This is the lower end of a spring-and-oil damper on an amphibious model car: it links the piston rod to the suspension arm and supports the coil spring. From the lower pivot's axis, the spring's end rests 10.5 mm up, and the 3 mm rod ends 6 mm up with its last 6 mm threaded M3; the spring measures 16.4 mm outside, is wound from 1.2 mm wire and pushes with up to about 30 N. At the pivot, a bush 4.5 mm in diameter is clamped in a gap 4.2 mm wide, between faces up to 6.6 mm across. It gets splashed with grit and water, and four are wanted a year.

With only 30 N to carry, a plastic foot is strong enough, and acetal turns on the pivot's bush without grease or rust. All its main features are round, so I turn it from bar and mill only the eye's flats.

The flange matches the spring's 16.4 mm. A spigot 13.6 mm across and 1.5 mm high enters the spring's 14 mm inside and keeps it central. Below the flange a short cone leads into an 8 mm stem.

The M3 thread is 6.75 mm deep, so the rod's 6 mm of thread goes in fully. The drilled hole ends 1.9 mm above the eye's hole and doesn't break into it.

The eye is 3.9 mm thick, which leaves 0.15 mm on each side in the gap. Its 4.7 mm hole runs on the bush.

CAD program (build123d, mm):

```python
"""Damper foot. The origin is the damper's upper pivot, z points up, and the lower pivot's axis lies along x at z = -79."""

from build123d import *

CUP_D = 10
EYE_W = 3.9
BUSH_EYE = 4.7
SHOCK_L, EYE_D, EYE_END, EYE_FLATS = 79, 8, 3.5, 3.7
COLLAR_TOP = -27
COLLAR_T = 2
ROD_D = 3
ROD_THREAD = 6
SPIGOT_H = 1.5
STRUT_TOP = -15
SEAT_Z = {"damper": -68.5, "strut": -55.5}
BUFFER_POCKET = (10, 3)
ROD_SEAT_Z = {"damper": SEAT_Z["damper"] + SPIGOT_H, "strut": SEAT_Z["strut"] + SPIGOT_H - BUFFER_POCKET[1]}  # where each rod enters its foot
COILS = {"damper": dict(wire=1.2, outer=16.4, active_coils=6, free_length=46, fitted_length=COLLAR_TOP - COLLAR_T - SEAT_Z["damper"]),
         "strut": dict(wire=1, outer=15, active_coils=9, free_length=50, fitted_length=STRUT_TOP - SEAT_Z["strut"])}
ADD, CUT = Mode.ADD, Mode.SUBTRACT
ON_BASE = (Align.CENTER, Align.CENTER, Align.MIN)


def block(xs, ys, zs, mode=ADD):
    """A box between two values on each axis."""
    with Locations(tuple(sum(span) / 2 for span in (xs, ys, zs))):
        Box(*(abs(b - a) for a, b in (xs, ys, zs)), mode=mode)


def pin(d, start, end, mode=ADD):
    """A cylinder from one point to another."""
    way = Vector(end) - Vector(start)
    with Locations(Plane(start, z_dir=way)):
        Cylinder(d / 2, way.length, align=ON_BASE, mode=mode)


def disc(d, z0, z1, mode=ADD, at=(0, 0)):
    pin(d, (*at, z0), (*at, z1), mode)


def both(half):
    return -half, half


def outline(points, plane=Plane.XY):
    with BuildSketch(plane) as sketch:
        with BuildLine():
            Polyline(*points, close=True)
        make_face()
    return sketch.sketch


def turned(profile, mode=ADD):
    """Revolves (radius, z) corners about z."""
    revolve(outline(profile, Plane.XZ), Axis.Z, mode=mode)


def cross_hole(d, z=0):
    pin(d, (-CUP_D, 0, z), (CUP_D, 0, z), CUT)


EYE_CHAMFER = 2.2


def flat_eye(z, out):
    """Flats and a hole on a turned end that points up (1) or down (-1)."""
    for s in (1, -1):
        block((s * EYE_W / 2, s * EYE_D), both(EYE_D), (z - out * EYE_FLATS, z + out * EYE_END), CUT)
    cross_hole(BUSH_EYE, z)


FOOT_END, FOOT_TAP = -SHOCK_L - EYE_END, ROD_THREAD + 0.75


def foot_profile(kind):
    seat, r = SEAT_Z[kind], COILS[kind]["outer"] / 2
    spigot = r - COILS[kind]["wire"] - 0.2
    return [(0, seat + SPIGOT_H), (spigot, seat + SPIGOT_H), (spigot, seat), (r, seat), (r, seat - 1.5), (EYE_D / 2, seat - 3),
            (EYE_D / 2, FOOT_END + EYE_CHAMFER), (EYE_D / 2 - EYE_CHAMFER, FOOT_END), (0, FOOT_END)]


kind = "damper"

top = ROD_SEAT_Z[kind]
with BuildPart() as foot:
    turned(foot_profile(kind))
    disc(BUFFER_POCKET[0], top, 0, CUT)
    flat_eye(-SHOCK_L, -1)
    disc(ROD_D, top - FOOT_TAP, top, CUT)
    disc(2.5, top - FOOT_TAP - 1, top, CUT)

result = foot.part
```
